Three bolted couplings in a robot's forearm and wrist each leave a gap through which a thin spanner reaches the screws. This part closes the gap once they are tight.

- The gap is 6 mm wide, between an 86 mm rim and a facing shoulder at least as large. Both sides stand still relative to each other.
- Its floor is two lands, 81.93 mm across and 1 mm wide, with a 4 mm groove between them. Ten notches, each 7.5 mm wide, cut through the land beside the 86 mm rim; the other land is whole.
- It must keep out dust, splashed water and oil mist.
- It goes on without tools, and comes off with the coupling still closed. While the screws are tightened it may wait on the 86 mm neck beside the gap.
- It may stand up to 2 mm proud of the rim.
- 4,500 a year.

The gap must be sealed at both side faces, by something that fingers can move and that two narrow lands can carry. A plain closed rubber ring does all of that. NBR stands the oil mist.

The ring is 7 mm wide for a 6 mm gap, so it presses on both sides. The notched land cannot seal, so on that side this pressure on the rim's face alone keeps the water out. Its bore is 81 mm on lands of 81.93 mm, so it grips them by about 1%. To wait on the 86 mm neck it stretches by 86 / 81, about 6%, which the rubber takes easily.

The wall is 3 mm, enough to bridge the 4 mm groove without sinking in. The outside is 87 mm before stretching, so the ring stands slightly proud and can be pinched and rolled aside.

With a plain rectangular section there is nothing to mould: rings are cut to length from rubber tube.

The part in CadQuery (millimetres):

```python
"""Band 17."""

import cadquery as cq

neck = 86  # port's diameter
groove = 4  # spanner gap behind the flange's plate
BAND_SQUEEZE = 1  # a band is this much wider than its gap, and smaller in the bore than its seat

spigot_d = neck - 4
band = groove + 2

result = (
    cq.Workplane("XY")
    .circle((neck + 1) / 2)
    .circle((spigot_d - BAND_SQUEEZE) / 2)
    .extrude(band + BAND_SQUEEZE)
)
```
